- Holds a laser's mounting plate off the top of a steel column, at three screws.
- Each screw is M10, passes down through plate and spacer into the column, and clamps with about 25 kN.
- The plate's holes are 14 mm, so that it can shift 2 mm each way while the beam is aimed.
- M8 cap screw heads, 8 mm high, hang below the plate and must stay clear of the column.
- Gap between plate and column: 10 to 15 mm. Thin shims may be added on site.
- Indoors, dry. Three per machine, 90 a year.

Clamping force decides this part, not the laser's weight. I turn a plain ring from free-cutting steel and zinc it against rust.

The height is 13 mm, which leaves 5 mm under the hanging screw heads. The 11 mm bore clears the M10 screw and keeps the ring centred on it within 0.5 mm.

The outside is 30 mm because the plate moves. Shifted by 2 mm, the edge of its 14 mm hole lies 9 mm from the screw's centre. The ring's flat face reaches 14.5 mm, or 14 mm where the ring sits 0.5 mm off centre, so at least 5 mm still bears. The contact area is about 506 mm², and 25 kN give 49 MPa. Edges are broken by 0.5 mm so that no burr tilts the plate.

CAD program (CadQuery, mm):

```python
"""Cradle spacer."""

import cadquery as cq

CLEAR = {3: 3.4, 4: 4.5, 5: 5.5, 6: 6.6, 8: 9, 10: 11, 12: 13.5, 16: 17.5}
BREAK = 0.5
CRADLE_GAP = 13
SPACER_D = 30

outside = SPACER_D
inside = CLEAR[10]
high = CRADLE_GAP
lead_in = BREAK

result = (
    cq.Workplane("XY")
    .circle(outside / 2)
    .circle(inside / 2)
    .extrude(high)
    .faces("<Z or >Z")
    .edges()
    .chamfer(lead_in)
)
```
